We need the soft tyre for the small rollers of a mecanum wheel. Nine rollers stand around each wheel, 40° apart, their middles 33.7 mm from the wheel's axis and their own axes turned 45° to it. Together they should roll like a wheel of 42 mm radius, without a bump from one to the next.

Measured from the roller's middle, the hard core offers discs 11.2 mm across at ±3, ±9 and ±15 mm. From ±16 mm outward it has end flanges of 11.8 mm. The wheel's side plates come within 8.6 mm of the roller's axis at 8 mm from the middle, and within 6.9 mm at 16 mm.

One roller carries 2.5 N in normal running and passes up to 1.7 N of drive. The tyre must not creep on the core. Floors are dry and dusty. A truck has 36 rollers, which makes 1,080,000 a year.

At over a million a year the tyre should go on without glue. It is a TPE sleeve, injection moulded and stripped off a plain core pin. Its 10.9 mm bore is pushed over the 11.8 mm flange, a stretch of about 8 %, and settles on the 11.2 mm discs, still stretched by about 3 %. The flanges then hold it endways.

The sleeve is 32 mm long and fills the space between the flanges. Outside it is a barrel, 16.6 mm across the middle and 13 mm at the ends, on a single arc. At the handover, 20° from a roller's middle, the wheel's outline reaches 33.7 cos 20° + 16 sin 45° sin 20° + 6.5 x 0.97 = 41.84 mm, so the wheel drops by only 0.16 mm.

The wall is 2.85 mm in the middle and 1.05 mm at the ends.

The part in FreeCAD (millimetres):

```python
"""Roller tread. A sleeve that is stretched over the spool; its arc keeps the wheel's outline near a circle."""

import FreeCAD as App
import Part
from FreeCAD import Vector

ROLLER_R = 8.3
TREAD_L = 32
TREAD_END_R = 6.5
SPOOL_R = 5.6
TREAD_BORE_R = SPOOL_R - 0.15

end = TREAD_L / 2
sides = Part.makePolygon([
    Vector(TREAD_END_R, 0, end),
    Vector(TREAD_BORE_R, 0, end),
    Vector(TREAD_BORE_R, 0, -end),
    Vector(TREAD_END_R, 0, -end),
])
arc = Part.Arc(Vector(TREAD_END_R, 0, -end), Vector(ROLLER_R, 0, 0), Vector(TREAD_END_R, 0, end))
profile = Part.Face(Part.Wire(sides.Edges + [arc.toShape()]))
tread = profile.revolve(Vector(0, 0, 0), Vector(0, 0, 1), 360)

result = tread
Part.show(result)
```
